An optical encoder sits on the tail of a motor shaft. Its hub carries the glass disc and runs in the encoder's own bearings. Heights are in mm from the encoder's front face, rearward.
- Motor shaft: a stub 7.98 mm across that ends at 11, with an M4 thread in its end. A 2 mm pin stands out of one side at −1.2. A 12 mm shoulder ends at −3.5.
- Two bearings, 12 × 18 × 4, at 1 to 5 and 7 to 11; their inner rings measure 13.9 mm outside.
- The bearings' boss, 20.8 mm across, ends at 11.
- Glass disc: bore 12 mm, 1 mm thick, front face at 14. It must run true to the bearings.
- A circuit board starts at 16.5. A 9 mm hole in its middle leaves room for a screw head and its key.
- The hub must come off the shaft again and go back at the same angle.
- 20,000 a year, at up to 100 °C.

What matters is that bore, bearing seat and disc seat share one axis, so the hub is turned from bar. Bearing seat and bore are cut in one chucking, and the disc's seat then from a collet on that same bearing seat. Stainless 303 cuts cleanly and needs no coating that would spoil the fits.

The 8 mm bore ends at 11, where the hub lands on the end of the stub. Beyond it a 4.5 mm hole passes one M4 screw, which clamps the hub and lets it come off again. A notch 2.1 mm wide in the nose drops over the pin and restores the angle.

Outside, the bearing seat is 11.97 mm across, which leaves room for a film of glue. A 13.5 mm shoulder touches only the inner ring. The 20 mm flange above it starts 0.8 mm clear of the boss and gives the glass a flat seat at 14. A spigot centres the disc and ends at 16, half a millimetre below the board.

The part in CadQuery (millimetres):

```python
"""Encoder hub."""

import cadquery as cq

CLEAR = {2: 2.4, 2.5: 2.9, 3: 3.4, 4: 4.5, 6: 6.6}  # ISO 273 medium
STUB_D = 8
STUB_L = 11
STUB_THREAD = 4
STUB_PIN = (2, 6)
HUB_NOSE = 2.5
ENCODER_BEARING = (12, 18, 4)
ENCODER_LIP = 1
ENCODER_BOND = 0.03
PRELOAD_H = 2  # a wave washer between the outer rings takes out the bearings' play while their glue sets
CODE_Z = 14
CODE_SHOULDER_D, CODE_SHOULDER_H, CODE_FLANGE_D, CODE_HUB_L = 13.5, 0.8, 20, 16


def half_section(points):
    """A closed outline of (radius, z) points, to be revolved about z."""
    return cq.Workplane("XZ").polyline(points).close()


ENCODER_BOSS_H = ENCODER_LIP + 2 * ENCODER_BEARING[2] + PRELOAD_H
CODE_SEAT_R, CODE_SPIGOT_R = (ENCODER_BEARING[0] - ENCODER_BOND) / 2, ENCODER_BEARING[0] / 2 - 0.02
ENCODER_HUB_PROFILE = [
    (CODE_SEAT_R - 0.3, -HUB_NOSE), (CODE_SEAT_R, 0.3 - HUB_NOSE), (CODE_SEAT_R, ENCODER_BOSS_H), (CODE_SHOULDER_D / 2, ENCODER_BOSS_H), (CODE_SHOULDER_D / 2, ENCODER_BOSS_H + CODE_SHOULDER_H),
    (CODE_FLANGE_D / 2, ENCODER_BOSS_H + CODE_SHOULDER_H), (CODE_FLANGE_D / 2, CODE_Z), (CODE_SPIGOT_R, CODE_Z), (CODE_SPIGOT_R, CODE_HUB_L - 0.3), (CODE_SPIGOT_R - 0.3, CODE_HUB_L),
]
ENCODER_HUB_BORE = [(STUB_D / 2 + 0.3, -HUB_NOSE), (STUB_D / 2, 0.3 - HUB_NOSE), (STUB_D / 2, STUB_L), (CLEAR[STUB_THREAD] / 2, STUB_L), (CLEAR[STUB_THREAD] / 2, CODE_HUB_L)]
HUB_NOTCH_W = STUB_PIN[0] + 0.1

hub = half_section(ENCODER_HUB_PROFILE + ENCODER_HUB_BORE[::-1]).revolve(360, (0, 0, 0), (0, 1, 0))
notch = cq.Workplane("XY", origin=(0, 0, -HUB_NOSE)).box(CODE_FLANGE_D, HUB_NOTCH_W, HUB_NOSE, centered=(False, True, False))

result = hub.cut(notch)
```
